Inside a small air valve, a disc is needed between a rubber valve element and a thin filter. It holds the element down, backs the filter and lets air through both ways. 20,000 are needed a year.

Heights are from the housing's ledge, which runs from 15 to 16.4 diameter and has a wall at 16.4. The element's hub, 7.4 across with a 3.8 hole, must be held with its top 0.3 below the ledge. Round it a skirt, 12.4 across, rests about 1 below the ledge. It lifts to relieve pressure and must not shut off the way out.

From above, the lid's foot, a ring from 14.3 to 16.1, comes down during joining and must be stopped 1.4 above the ledge. The filter, 14 across and 0.2 thick, is sealed to the lid outside 12 across and hangs 0.15 above that foot. Suction of 0.1 bar pulls it down with about 1.1 N.

Methanol, acetonitrile and water vapour pass through.

The lid's stop height sets the thickness at 1.4. The disc is 16.1 across, 0.3 free in its wall. A rim 1 wide takes the lid's foot straight down to the ledge, so the filter carries none of that force.

Inside the rim the plate drops to 1.0, leaving six ribs 0.8 wide and 0.4 high. They catch the filter when suction draws it down, and air spreads between them.

A spigot 7.4 across reaches 0.3 below the plate and holds the hub down out to its edge; its 5 mm bore feeds the inlet.

Six vents of 1.8 on a 12 circle reach 13.8 across. That is 0.7 beyond the skirt's edge, so the lifted skirt cannot cover them.

Polypropylene suits the vapour. Every hole and rib runs along the pull, so a simple two-plate mould makes it. A flat 0.3 deep on the edge keeps the gate's stub off the wall.

The model, in CadQuery:

```python
"""Filter support. Z = 0 is the housing's ledge; LEDGE_Z, SEAT_Z and HUB_Z count from 28.3 below it."""

import cadquery as cq

SOCKET_D = 16.4
LEDGE_Z = 28.3
SEAT_Z = 26.4
PRELOAD = 0.4
HUB_D = 7.4
HUB_T = 2
HUB_Z = SEAT_Z - PRELOAD  # the hub's underside; the skirt's seat, at SEAT_Z, bends the skirt up by PRELOAD
SUPPORT_D, SUPPORT_T, PLATE_T, CLAMP_W, GATE_FLAT = SOCKET_D - 0.3, 1.4, 1, 1, 0.3
SPIGOT_BORE, VENT_D, VENT_CIRCLE, FILTER_RIBS, FILTER_RIB_W = 5, 1.8, 12, 6, 0.8

r = SUPPORT_D / 2
support = cq.Workplane("XY").circle(r).extrude(SUPPORT_T)

# The rim stops the lid; the ribs back the filter under suction
ribs = (
    cq.Workplane("XY", origin=(0, 0, PLATE_T))
    .polarArray(r / 2, 180 / FILTER_RIBS, 360, FILTER_RIBS)
    .box(r, FILTER_RIB_W, SUPPORT_T, centered=(True, True, False))
)
pocket = (
    cq.Workplane("XY", origin=(0, 0, PLATE_T))
    .circle(r - CLAMP_W)
    .extrude(SUPPORT_T)
    .cut(ribs)
)
support = support.cut(pocket)

# The spigot holds the duckbill's hub down, and so preloads the skirt
spigot = cq.Workplane("XY").circle(HUB_D / 2).extrude(HUB_Z + HUB_T - LEDGE_Z)
support = (
    support.union(spigot)
    .faces(">Z")
    .workplane(origin=(0, 0, 0))
    .hole(SPIGOT_BORE)
    # The vents reach past the skirt's edge, so that it cannot cover them
    .polarArray(VENT_CIRCLE / 2, 0, 360, FILTER_RIBS)
    .hole(VENT_D)
)

# A flat keeps the gate's stub off the body's wall
flat = cq.Workplane("XY", origin=(r, 0, 0)).box(
    2 * GATE_FLAT, r, SUPPORT_T, centered=(True, True, False)
)
result = support.cut(flat)
```
